Inside a robot's dry hull, a lithium pack of 28 x 84 x 16 mm and 80 g has to stay put in any attitude, yet come out by hand. The holder stands on a flat deck with blind M3 threads, 6.75 mm deep and 60 mm apart on the pack's long centre line; a 12 mm hook-and-loop strap, 1 mm thick, goes round it at the middle, and the pack's leads leave upward at one end. A circuit board's edge is 19 mm to one side of the centre line and another board hangs 41.6 mm above the deck; fifteen holders are needed a year.

A lithium pack must not rest on screw heads, and that shapes the floor. It is 5.5 mm thick. The countersunk M3 heads lie 1.5 mm below its surface, and 10 mm screws reach 6 mm into the deck's threads.

The crate is printed in resin, standing on its floor. It is 22 mm high with walls of 2 mm and 0.2 mm of play round the pack. At 32.4 mm wide it stays nearly 3 mm clear of the board beside it.

The strap runs through a channel under the floor, 13 mm wide and 1.2 mm high, so it can be threaded with the holder screwed down. A shallow notch in the side walls keeps it in place on top of the pack.

Notches 14 mm wide in both ends let fingers grip the pack. Windows in the sides and floor save resin, and solid bars stay round the screws. The upper inside edge is chamfered by 0.5 mm to guide the pack in.

The part in CadQuery (millimetres):

```python
"""Pack holder. Open crate for one pack, long along y; the strap passes under its floor."""

import cadquery as cq

CLEAR = {2: 2.4, 2.5: 2.9, 3: 3.4, 5: 5.3}  # clearance holes by thread
FIT = 0.2
PACK_L = 84
PACK_W = 28
PACK_H = 16
HOLDER_WALL, HOLDER_FLOOR, HOLDER_SINK, HOLDER_H, HOLDER_PITCH, STRAP_W, STRAP_T = 2, 5.5, 1.5, 22, 60, 12, 1
FLOOR_WINDOWS = [(0, 10), (16, 17), (38.5, 6)]  # middle and length, on both sides
UP = (True, True, False)

inner = (PACK_W + 2 * FIT, PACK_L + 2 * FIT)
holder = (
    cq.Workplane("XY")
    .box(inner[0] + 2 * HOLDER_WALL, inner[1] + 2 * HOLDER_WALL, HOLDER_H, centered=UP)
    .edges("|Z")
    .fillet(2)
    .cut(cq.Workplane("XY", origin=(0, 0, HOLDER_FLOOR)).box(*inner, HOLDER_H, centered=UP))
)
rim = cq.selectors.BoxSelector(
    (-inner[0] / 2 - 1, -inner[1] / 2 - 1, HOLDER_H - 1),
    (inner[0] / 2 + 1, inner[1] / 2 + 1, HOLDER_H + 1),
)
holder = holder.faces(">Z").edges(rim).chamfer(0.5)

side_windows = (
    cq.Workplane("YZ")
    .pushPoints([(-23, 11.5), (23, 11.5)])
    .box(22, 11, 2 * PACK_W)
    .edges("|X")
    .fillet(1)
)
end_notches = (  # for the fingers
    cq.Workplane("XZ", origin=(0, 0, HOLDER_H))
    .box(14, 2 * (HOLDER_H - HOLDER_FLOOR - 2), 2 * PACK_L)
    .edges("|Y")
    .fillet(1)
)
holder = holder.cut(side_windows).cut(end_notches)

for y, length in FLOOR_WINDOWS:
    floor_windows = (
        cq.Workplane("XY")
        .pushPoints({(0, y), (0, -y)})
        .box(PACK_W - 3, length, HOLDER_FLOOR, centered=UP)
        .edges("|Z")
        .fillet(2)
    )
    holder = holder.cut(floor_windows)

holder = holder.cut(
    cq.Workplane("XY").box(2 * PACK_W, STRAP_W + 1, STRAP_T + FIT, centered=UP)
).cut(
    cq.Workplane("XY", origin=(0, 0, HOLDER_FLOOR + PACK_H)).box(2 * PACK_W, STRAP_W + 1, HOLDER_H, centered=UP)
)

screws = [(0, s * HOLDER_PITCH / 2) for s in (-1, 1)]
holder = (  # the heads lie well under the pack
    holder.copyWorkplane(cq.Workplane("XY", origin=(0, 0, HOLDER_FLOOR - HOLDER_SINK)))
    .pushPoints(screws)
    .cskHole(CLEAR[3], 2 * 3.36, 90, depth=HOLDER_FLOOR)
    .cut(
        cq.Workplane("XY", origin=(0, 0, HOLDER_FLOOR - HOLDER_SINK))
        .pushPoints(screws)
        .circle(3.5)
        .extrude(HOLDER_SINK)
    )
)

result = holder
```
